- Job: covers an infrared emitter and receiver that look down from inside a robot vacuum to spot stairs. It must pass their light and keep dust out.
- Datum: centre of the opening, at the inner face of the robot's floor.
- Opening: a slot 17.2 x 7.7 mm through the 2.4 mm floor. On one long side an 8.8 mm wide notch reaches 5.5 mm from the centre.
- Emitter and receiver sit above, 4.2 mm to either side of the centre along the slot.
- A sensor holder, 21 x 8.4 mm, is screwed down from inside. Its foot stops 1.1 mm above the datum face.
- A screw post begins 12 mm from the centre along the slot.
- On the notch's side the floor's inner face is flat to 6 mm from the centre, then slopes up to the robot's side wall.
- Below the floor is a recess in the robot's underside, 0.5 mm deep at the notch's outer edge and deeper toward the slot.
- Surroundings: grit, knocks from below, wiping with a cloth.
- 300,000 a year.

The piece has to pass infrared, take knocks and hold itself in the opening, so it is injection moulded in clear PC, which resists impact better than acrylic.

- The body follows the slot and its notch with 0.1 mm of play all round at the flange. A 0.4 mm chamfer leads it in.
- A flange of 22 x 8.5 x 1.1 mm fills the space under the holder, which clamps it. It bears on 2.4 mm of floor at each end of the slot and stays clear of the screw post.
- Two pockets, each 6.4 x 5 mm at the bottom, leave an even 1.2 mm of plastic in front of emitter and receiver.
- The gate is on the flange, out of the light.

Both pockets share one clear floor, so some light can leak sideways from emitter to receiver. That is to be tested.

A plain flange wouldn't keep dust out. On the notch's side it ends 4.25 mm from the centre and the notch 5.5 mm, so the 0.1 mm gap round the notch would lie open to the robot's inside. The flange therefore has a tongue there, 9.6 mm wide and reaching 5.9 mm from the centre. It laps the floor by 0.4 mm, as along the slot's long sides, and stays clear of the slope.

Straight sides would drag in the mould. The body's sides and the pockets have 1 degree of draft to leave it cleanly, the body narrowing downward and the pockets widening upward, which takes 0.05 mm a side. The play round the body grows to 0.14 mm at the floor's outer face.

The model, in CadQuery:

```python
"""Floor lens, as it sits in the robot: z = 0 is the ground, and the brief's datum face lies at z = 23.7."""

import cadquery as cq

WALL = 2.4
DRAFT = 1
CLIFF_Z = 21.3
LENS_L, LENS_W = 17, 7.5
CLIFF_EYE = 4.2

top = CLIFF_Z + WALL
depth = top - (CLIFF_Z - 0.5)
plane = cq.Workplane("XY", origin=(0, 0, top))

notch = plane.center(0, -5.4 / 2).rect(2 * 4.3, 5.4).extrude(-depth, taper=DRAFT)
lens = (
    plane.slot2D(LENS_L, LENS_W)
    .extrude(-depth, taper=DRAFT)
    .union(notch)
    .faces("<Z")
    .edges()
    .chamfer(0.4)
)

flange = plane.rect(22, LENS_W + 1).extrude(1.1).edges("|Z").fillet(1)
# its tongue, which covers the gap round the notch
tongue = plane.center(0, -5.9 / 2).rect(2 * 4.8, 5.9).extrude(1.1)
lens = lens.union(flange).union(tongue)

eyes = (
    cq.Workplane("XY", origin=(0, 0, top + 1.1))
    .pushPoints([(CLIFF_EYE - 0.3, 0), (-(CLIFF_EYE - 0.3), 0)])
    .slot2D(6.5, 5.1)
    .extrude(-(top + 1.1 - (CLIFF_Z + 0.7)), taper=DRAFT)  # 6.4 x 5 at the bottom
)

result = lens.cut(eyes)
```
